- Output of a joint servo: 2.45 N m at stall, 52 rpm unloaded, endless rotation. 30,000 a year.
- Datum: rear face of the rear bearing, z = 0, forward positive.
- Bearings: 8 × 12 × 2.5 at z = 0 to 2.5; 6 × 10 × 2.5 at z = 12.4 to 14.9. They are pressed into the case, and the shaft is assembled by hand.
- Driven by a bronze pinion: 10 teeth, module 0.5, 25° pressure angle, shift +0.3, toothed from z = 2.7 to 9.6, axis 10.75 mm away. Ratio 3.3.
- Another wheel at z = 9.6 to 12.1 leaves a radius of 3.37 mm round this axis.
- Horns: 25-tooth spline, 5.9 mm across, end at z = 19.2, M3 screw.
- An angle sensor's face at z = −1.0 reads a 4 × 2 mm magnet on this axis.

Shaft, wheel and spline are one piece, so no joint has to pass the stall torque. Brass is turned and hobbed easily and does not disturb the magnet's field.

The 33-tooth wheel is 6.4 mm wide. It carries 2.45 / 0.00825 = 297 N, about 186 MPa at the root with a form factor of 0.5. In front of it the hub is 6.4 mm across, 0.17 mm clear of the neighbouring wheel.

Both journals are 0.01 mm under the bearing bores and slip in by hand. A collar rests on the rear bearing, and a front shoulder leaves 0.1 mm of float.

The spline's grooves are square vees, cut by the corner of an end mill. At their 5.2 mm roots, with the M3 thread inside, stall gives 2,450 / 24.5 = 100 MPa in shear.

A pocket 1.6 mm deep in the tail takes the bonded magnet and leaves 0.6 mm to the sensor.

CAD program (CadQuery, mm):

```python
"""Output shaft. Z points forward; z = 0 here is 1.2 mm in front of the brief's datum, so the rear bearing's rear face is at z = -1.2."""

from math import acos, cos, degrees, pi, radians, sin, tan
import cadquery as cq

FLOOR = 1.3


class Bearing:
    def __init__(self, bore, d, width):
        self.bore, self.d, self.width = bore, d, width

    @property
    def journal(self):
        return self.bore - 0.01  # the shaft slips in by hand


MR106, MR128 = Bearing(6, 10, 2.5), Bearing(8, 12, 2.5)
FRONT_BEARING = 11.2
REAR_BEARING = FLOOR - MR128.width


class Teeth:
    def __init__(self, count, module, shift, addendum=1, pressure=20, backlash=0.015):
        self.count, self.module, self.shift = count, module, shift
        self.addendum, self.pressure = addendum, pressure
        self.backlash = backlash  # how much thinner each tooth is cut

    @property
    def pitch_r(self):
        return self.count * self.module / 2

    @property
    def tip_r(self):
        return self.pitch_r + (self.addendum + self.shift) * self.module

    @property
    def root_r(self):
        return self.pitch_r + (self.shift - 1.25) * self.module


SHORT_TIP = 0.9
ROOT_BLEND = 0.4
STOUT = 25
CLOSE = 0.01
LAST_SHIFT = 0.3
OUTPUT_WHEEL = Teeth(33, 0.5, -LAST_SHIFT, SHORT_TIP, STOUT, CLOSE)
OUTPUT_WHEEL_Z = (1.6, 8)


def polar(radius, angle):
    return cq.Vector(radius * cos(radians(angle)), radius * sin(radians(angle)), 0)


SPLINE_TEETH, SPLINE_ROOT, SPLINE_CUTTER = 25, 5.2, 3
SPLINE_D, SPLINE_Z, SPLINE_LEAD, HORN_SCREW, HORN_MOUTH = 5.9, (14.9, 18), 0.25, 3, 3.8
HORN_THREAD, HORN_DRILL_DEPTH = 6, 8
HUB_D, COLLAR_D, SHAFT_TAIL, TAIL_LEAD, JOURNAL_END, SHAFT_FLOAT = 6.4, 8.8, REAR_BEARING, 0.3, 13.9, 0.1
MAGNET_D = 4
MAGNET_SEAT = 1.6
GLUE_GAP = 0.05


def half_tooth(teeth, radius):
    """Half the angle that an involute tooth spans at that radius; under the base circle its flank is radial."""
    pressure = radians(teeth.pressure)
    roll = acos(min(teeth.pitch_r * cos(pressure) / radius, 1))
    thickness = teeth.module * (pi / 2 + 2 * teeth.shift * tan(pressure)) - teeth.backlash
    return degrees(thickness / (2 * teeth.pitch_r) + tan(pressure) - pressure - tan(roll) + roll)


def toothed(teeth):
    """The outline of a spur gear, with a tooth on +X. The flanks curve into the roots, as the hob leaves them."""
    tip, root, pitch = teeth.tip_r, teeth.root_r, 360 / teeth.count
    start = max(root + ROOT_BLEND * teeth.module, teeth.pitch_r * cos(radians(teeth.pressure)))
    flank = (start, 0.6 * start + 0.4 * tip, tip)

    def at(radius, side):
        return polar(radius, side * half_tooth(teeth, radius))

    heel = half_tooth(teeth, start) + degrees(0.7 * ROOT_BLEND * teeth.module / root)
    tooth = []
    for side in (-1, 1):
        tooth.append(cq.Edge.makeTangentArc(at(start, side), -at(start, side), polar(root, side * heel)))
        tooth.append(cq.Edge.makeThreePointArc(*[at(radius, side) for radius in flank]))
    tooth.append(cq.Edge.makeThreePointArc(at(tip, -1), at(tip, 0), at(tip, 1)))
    tooth.append(cq.Edge.makeThreePointArc(*[polar(root, angle) for angle in (heel, pitch / 2, pitch - heel)]))
    return cq.Wire.assembleEdges(
        [edge.rotate(cq.Vector(0, 0, 0), cq.Vector(0, 0, 1), k * pitch) for k in range(teeth.count) for edge in tooth]
    )


def turned(*profile):
    """A lathe blank from (diameter, z) corners, revolved about Z."""
    return cq.Workplane("XZ").polyline([(d / 2, z) for d, z in profile]).close().revolve(360, (0, 0), (0, 1))


def length(span):
    return span[1] - span[0]


shoulder, (spline_foot, tip), (wheel_back, _) = FRONT_BEARING - SHAFT_FLOAT, SPLINE_Z, OUTPUT_WHEEL_Z
front, rear = MR106.journal, MR128.journal
shaft = turned((0, SHAFT_TAIL), (rear - 2 * TAIL_LEAD, SHAFT_TAIL), (rear, SHAFT_TAIL + TAIL_LEAD), (rear, FLOOR), (COLLAR_D, FLOOR), (COLLAR_D, wheel_back), (HUB_D, wheel_back), (HUB_D, shoulder),
               (front, shoulder), (front, JOURNAL_END - 0.2), (SPLINE_D, JOURNAL_END), (SPLINE_D, tip - SPLINE_LEAD), (SPLINE_D - 2 * SPLINE_LEAD, tip), (0, tip))
wheel = cq.Solid.extrudeLinear(toothed(OUTPUT_WHEEL), [], cq.Vector(0, 0, length(OUTPUT_WHEEL_Z)))
shaft = shaft.union(cq.Workplane(obj=wheel).translate((0, 0, wheel_back)))

# the spline's grooves are square vees that the corner of a small end mill leaves, as a hob would run out into the front journal
groove = (
    cq.Workplane(cq.Plane(origin=(SPLINE_ROOT / 2, 0, tip), xDir=(0, 0, 1), normal=(1, 1, 0)))
    .center(0, SPLINE_CUTTER / 2)
    .slot2D(2 * (tip - spline_foot) + SPLINE_CUTTER, SPLINE_CUTTER)
    .extrude(1)
)
for k in range(SPLINE_TEETH):
    shaft = shaft.cut(groove.rotate((0, 0, 0), (0, 0, 1), k * 360 / SPLINE_TEETH))

result = (
    shaft
    .faces(">Z").workplane(origin=(0, 0, tip)).hole(HORN_SCREW - 0.5, HORN_DRILL_DEPTH)
    .faces(">Z").workplane(origin=(0, 0, tip)).cskHole(HORN_SCREW, HORN_MOUTH, 90, HORN_THREAD)
    .faces("<Z").workplane(origin=(0, 0, SHAFT_TAIL)).hole(MAGNET_D + GLUE_GAP, MAGNET_SEAT)
)
```
